This cover closes a 105 mm square gear housing and carries a 56 mm square motor of about 1 kg; 1,000 a year. Datum: output axis and joint face, x right, y up, seen from the front. The housing has M6 at 85 × 50, 4 mm dowels at ±(48, 34) standing out 11, and M6 through bolts on an 85 square. The motor sits 15 behind the joint at (0, 30): pilot 38.1 × 1.6, four M4 on a 45 square, sliding 0.9 each way at 45°. Its 18.5 mm flanged pulley must pass through with room to unhook the belt, which pulls 160 N. A 13x5 bearing with 0.8 spring gap starts at the joint at (−34.66, −4.87), within a pulley, 28.5 over its belt, recessed 18.5 and reaching 6.5 back. From behind come a 16 mm hose tube with 18x4 collar on the axis, M5 with 7 mm sleeves at (±12.5, −40), a 6x5 journal at (−27.31, −0.13), M3 at (−35.5, −3) and the M4 earth screw, with a 9 mm washer, at (−47.5, 10.5).

Motor, countershaft bearing and dowels must keep their places relative to each other, so one 15 mm plate of 6061-T6 carries them all. It is milled in two set-ups and anodised. The film insulates, so anodised all over the cover would have no sure earth: the M4 earth thread and the 9 mm circle under its washer are masked before anodising and stay bare.

The upper motor screws lie 52.5 mm above the axis, right on the edge of a 105 mm square. A raised bar, 56 wide and reaching 59 mm up, gives them material. The floor under the motor is 7.5 mm thick for the M4 threads; where it carries nothing it is thinned to 3 mm.

The pilot seat is a slot, 38.14 wide and 1.8 longer than that, so the motor slides only along the belt. A 30 mm opening leaves 5.75 mm round the pulley's flanges for unhooking the belt. The countershaft bearing sits in a 17 mm boss, which enters the pulley's recess with 0.75 mm clearance. The dowel holes have 0.02 mm play, so the cover slides on by hand.

CAD program (CadQuery, mm):

```python
"""Rear cover."""

import math
import cadquery as cq

PITCH = {2.5: 0.45, 3: 0.5, 4: 0.7, 5: 0.8, 6: 1, 8: 1.25}
TAP_DRILL = {2.5: 2.05, 3: 2.5, 4: 3.3, 5: 4.2, 6: 5, 8: 6.8}
CLEAR = {2.5: 2.9, 3: 3.4, 4: 4.5, 6: 6.6}
REAM_STOCK, REAM_RUNOUT = 0.2, 0.8
EDGE, LEAD = 0.5, 0.3  # added to the hose tube's diameter for its hole; rear bevels and lead-ins
SLIP = 0.04
PIN_PLAY = 0.02
SIDE = 105
WALL = 3
MOUNT_SQUARE = 85
SLEEVE = {5: (7, 1.6), 6: (9, 2.1), 8: (12, 2.6)}
ROOM_R = 5.5
COVER_SCREW_SPAN = (85, 50)
DOWEL_D, DOWEL_L, DOWEL_IN = 4, 20, 9  # they guide the cover before the gears meet
DOWELS = [(48, 34), (-48, -34)]
COVER_T, COVER_BEVEL, COVER_FLOOR, COVER_SKIN = 15, 10, 7.5, 3
COVER_POCKET_W, COVER_POCKET_TOP, COVER_ARM_W, BAY_D, FOOT_PAD = 71, 46, 36, 30, (40, 19)
HOLLOW_BELOW, HOLLOW_BESIDE = -20, 29.5  # beyond these the floor carries nothing and is thinned
BAR_TOP, BAR_BEVEL = 59, 4
BAR_ROOT_R = 1.5  # left by the cutter beside the bar
CBORE_D, MOUNT_CBORE, COVER_SCREW_CBORE, BAR_HOLE_D = 11, 8.5, 6.4, 6
FOOT_HOLES, FOOT_M, FOOT_DEPTH = [(-12.5, -40), (12.5, -40)], 5, 9
GUIDE_D = 16
GUIDE_HEAD_D = 18
GUIDE_HEAD_T = 4
PINION_HOLE_D, PILOT_RECESS = 30, 2  # wide enough to unhook the motor's pinion from its belt
EARTH_AT, EARTH_DEPTH = (-47.5, 10.5), 8  # mask the thread and a 9 mm circle round it from anodising
MOTOR_Y = 30
MOTOR_TEETH, COUNTER_TEETH, PINION_TEETH, OUTPUT_TEETH = 16, 28, 20, 80
BELT_PITCH = 3
BELT_L = 165
MODULE = 0.7


def polar(r, angle):
    return r * math.cos(math.radians(angle)), r * math.sin(math.radians(angle))


def pitch_r(teeth):
    return BELT_PITCH * teeth / math.tau


def belt_centres():
    """The centre distance at which the stock belt is taut."""
    step, c = pitch_r(COUNTER_TEETH) - pitch_r(MOTOR_TEETH), BELT_L / 4
    for _ in range(40):
        slant = math.asin(step / c)
        c = (BELT_L - BELT_PITCH * (MOTOR_TEETH + COUNTER_TEETH) / 2 - 2 * slant * step) / (2 * math.cos(slant))
    return c


BELT_C, GEAR_C = belt_centres(), MODULE * (PINION_TEETH + OUTPUT_TEETH) / 2
COUNTER_Y = (MOTOR_Y**2 + GEAR_C**2 - BELT_C**2) / (2 * MOTOR_Y)
COUNTER_AT = (-math.sqrt(GEAR_C**2 - COUNTER_Y**2), COUNTER_Y)
MOTOR_AT = (0, MOTOR_Y)
SMALL = (6, 13, 5)  # bearing 686, in a boss of the cover: bore, outside, width
COUNTER_BOSS_D = 17
FRAME = 56
FRONT_BEVEL = 4.5
PILOT_D = 38.1
MOTOR_SCREW_SQUARE = 45
WAVE_GAP = 0.8
THROW, MOTOR_WAY, CAM_ASIDE = 0.9, 45, 2
CAM_D = 8.4
CAM_JOURNAL_D = 6
CAM_DEPTH = 5
CAM_BACK = (FRAME - FRONT_BEVEL) / math.sqrt(2) + CAM_D / 2
CAM_AT = tuple(round(sum(steps), 2) for steps in zip(MOTOR_AT, polar(-CAM_BACK, MOTOR_WAY), polar(CAM_ASIDE, MOTOR_WAY - 90)))
TAB_SCREW_AT = (-35.5, -3)
TAB_SCREW_DEPTH = 5.3


def corners(w, h, y=0):
    return [(sx * w / 2, y + sy * h / 2) for sx, sy in ((1, 1), (-1, 1), (-1, -1), (1, -1))]


MOUNT_HOLES, COVER_SCREWS = corners(MOUNT_SQUARE, MOUNT_SQUARE), corners(*COVER_SCREW_SPAN)
MOTOR_SCREWS = corners(MOTOR_SCREW_SQUARE, MOTOR_SCREW_SQUARE, MOTOR_Y)


def level(z):
    return cq.Workplane("XY", origin=(0, 0, z))


def bore(body, z, places, d, depth, lead=0.0):
    """Flat-bottomed holes from the level z, forward (+) or back (-), with a lead-in."""
    body = body.cut(level(z).pushPoints(places).circle(d / 2).extrude(depth))
    if lead:
        way = cq.Vector(0, 0, math.copysign(1, depth))
        for x, y in places:
            body = body.cut(cq.Workplane(obj=cq.Solid.makeCone(d / 2 + lead, d / 2, lead, cq.Vector(x, y, z), way)))
    return body


def tap_drill_depth(m, depth):
    return depth + 2.5 * PITCH[m]


def tapped(body, places, m, depth):
    """Blind tapped holes from the rear: the thread, and the core hole that runs on under it."""
    body = bore(body, -COVER_T, places, m, depth)
    return bore(body, -COVER_T, places, TAP_DRILL[m], tap_drill_depth(m, depth))


def reamed(body, places, d, depth):
    """Blind reamed holes from the front, with the drilled room for the reamer's lead."""
    body = bore(body, 0, places, d, -depth, LEAD)
    return bore(body, 0, places, d - REAM_STOCK, -(depth + REAM_RUNOUT))


def cover_blank():
    bar = (
        level(0)
        .center(0, BAR_TOP / 2)
        .rect(FRAME, BAR_TOP)
        .extrude(-COVER_T)
        .edges("|Z")
        .edges(">Y")
        .chamfer(BAR_BEVEL)
    )
    return (
        level(0)
        .rect(SIDE, SIDE)
        .extrude(-COVER_T)
        .edges("|Z")
        .chamfer(COVER_BEVEL)
        .union(bar)
        .edges("|Z")
        .edges(cq.selectors.BoxSelector((-FRAME / 2 - 1, SIDE / 2 - 1, -COVER_T), (FRAME / 2 + 1, SIDE / 2 + 1, 0)))
        .fillet(BAR_ROOT_R)
    )


floor = COVER_FLOOR - COVER_T
room_x, room_end = COVER_POCKET_W / 2, SIDE / 2 - WALL
pad_x, pad_top = FOOT_PAD[0] / 2, FOOT_PAD[1] - SIDE / 2

# The lower edge of the hollow, round the pad for the foot holes
lower_edge = [
    (-room_x, -room_end),
    (-pad_x, -room_end),
    (-pad_x, pad_top),
    (pad_x, pad_top),
    (pad_x, -room_end),
    (room_x, -room_end),
]


def cover_pocket():
    """The room for the belt, with a bay for the counter pulley."""
    bay = (
        level(0)
        .center(*COUNTER_AT)
        .center(*polar(BAY_D / 4, MOTOR_WAY))
        .slot2D(BAY_D / 2 + BAY_D, BAY_D, MOTOR_WAY)
        .extrude(floor)
    )
    return (
        level(0)
        .polyline(
            lower_edge
            + [
                (room_x, -COVER_ARM_W / 2),
                (room_end, -COVER_ARM_W / 2),
                (room_end, COVER_ARM_W / 2),
                (room_x, COVER_ARM_W / 2),
                (room_x, COVER_POCKET_TOP),
                (-room_x, COVER_POCKET_TOP),
            ]
        )
        .close()
        .extrude(floor)
        .union(bay)
        .edges("|Z")
        .filter(lambda e: e.Center().x > -room_x - 1)  # not where the bay's arc runs into its side
        .fillet(ROOM_R)
    )


def hollow_below():
    return (
        level(floor)
        .polyline(lower_edge + [(room_x, HOLLOW_BELOW), (-room_x, HOLLOW_BELOW)])
        .close()
        .extrude(COVER_SKIN - COVER_FLOOR)
        .edges("|Z")
        .fillet(ROOM_R)
    )


def hollow_beside():
    return (
        level(floor)
        .center((HOLLOW_BESIDE + room_end) / 2, 0)
        .rect(room_end - HOLLOW_BESIDE, COVER_ARM_W)
        .extrude(COVER_SKIN - COVER_FLOOR)
        .edges("|Z")
        .fillet(ROOM_R)
    )


def pilot_seat():
    return (
        level(-COVER_T)
        .center(*MOTOR_AT)
        .slot2D(2 * THROW + PILOT_D + SLIP, PILOT_D + SLIP, MOTOR_WAY)
        .extrude(PILOT_RECESS)
    )


p = cover_blank().cut(pilot_seat()).faces("<Z").edges().chamfer(LEAD)
p = p.cut(cover_pocket()).cut(hollow_below()).cut(hollow_beside())
p = p.union(level(0).center(*COUNTER_AT).circle(COUNTER_BOSS_D / 2).extrude(floor))
p = bore(p, 0, [COUNTER_AT], SMALL[1], -(SMALL[2] + WAVE_GAP), LEAD)
p = bore(p, floor, [(0, 0)], GUIDE_D + EDGE, -COVER_FLOOR)
p = bore(p, -COVER_T, [(0, 0)], GUIDE_HEAD_D, GUIDE_HEAD_T, LEAD)
p = bore(p, 0, [MOTOR_AT], PINION_HOLE_D, -COVER_T)
p = bore(p, 0, MOTOR_SCREWS, BAR_HOLE_D, floor)
p = bore(p, floor, MOTOR_SCREWS, 4, -COVER_FLOOR)
p = bore(p, 0, MOUNT_HOLES + COVER_SCREWS, CLEAR[6], -COVER_T)
p = bore(p, -COVER_T, MOUNT_HOLES, CBORE_D, MOUNT_CBORE)
p = bore(p, -COVER_T, COVER_SCREWS, CBORE_D, COVER_SCREW_CBORE)
p = bore(p, -COVER_T, FOOT_HOLES, *SLEEVE[FOOT_M], LEAD)
p = tapped(p, FOOT_HOLES, FOOT_M, FOOT_DEPTH)
p = tapped(p, [EARTH_AT], 4, EARTH_DEPTH)
p = reamed(p, DOWELS, DOWEL_D + PIN_PLAY, DOWEL_L - DOWEL_IN + 1)
p = bore(p, -COVER_T, [CAM_AT], CAM_JOURNAL_D, CAM_DEPTH, LEAD)
p = tapped(p, [TAB_SCREW_AT], 3, TAB_SCREW_DEPTH)

result = p
```
